This part bolts the top of a knee brace to a pad under a gantry's bridge.

- Below: an upright square tube, 100 mm outside, welded on. Its axis is the datum.
- Above: a flat pad with four M16 threads, at 100 and 165 mm from the tube's axis toward midspan and 26 mm either side of the brace's plane.
- Bolts go in from below, with 30 mm washers, and must be reachable beside the tube.
- Load: up to 5.3 kN in either direction along the tube, from a 30 m/s side wind.
- The brace must come off for transport.

Twelve gantries a year need 48.

With all the bolts on one side of the tube, a downward pull bends this part like a short cantilever. The lever from the tube's axis to the nearer bolt row is 100 mm, so the moment is 530 N m.

The part is a plain S355 plate, 250 x 100 x 20 mm, laser-cut with its holes. Its weakest section runs through the nearer pair of 17.5 mm holes, where 65 mm of width is left. The stress there is 530 N m / 4.3 cm³ = 122 MPa. A 10 mm plate would see four times that, about 490 MPa, and would yield.

The plate is as wide as the tube and ends flush with its outer face, so nothing sticks out beyond the brace. Between the tube's near face and the washers 35 mm stays free for a spanner. Clearance holes leave 1.5 mm on the M16 bolts for the welded brace's errors.

CAD program (build123d, mm):

```python
"""Brace head, drawn about the plate's middle: the tube's axis is at x = 75, midspan lies toward -x, and the tube is welded to the face at z = 0."""

from build123d import *

def box(w, h, wall, r=None):
    return {"type": "box", "w": w, "h": h, "wall": wall, "r": r or 2 * wall}


def grid(xs, ys):
    return [(x, y) for x in xs for y in ys]


def both(*sizes):
    return [side * size for size in sizes for side in (-1, 1)]


CLEAR = {3: 3.4, 4: 4.5, 5: 5.5, 6: 6.6, 8: 9, 10: 11, 12: 13.5, 16: 17.5, 20: 22}
BRACE = box(100, 100, 4)
PAD_L = 250
PAD_T = 20
PAD_BOLTS = grid((-90, -25), both(26))


def circles(d, spots):
    """Holes in the sketch at hand."""
    with Locations(*spots):
        Circle(d / 2, mode=Mode.SUBTRACT)


def plate(w, h, t, corner=0, *patterns):
    """A rectangular plate on z = 0 with patterns (diameter, spots) of through holes."""
    with BuildPart() as part:
        with BuildSketch():
            RectangleRounded(w, h, corner) if corner else Rectangle(w, h)
            for d, spots in patterns:
                circles(d, spots)
        extrude(amount=t)
    return part.part


result = plate(PAD_L, BRACE['h'], PAD_T, 5, (CLEAR[16], PAD_BOLTS))
```
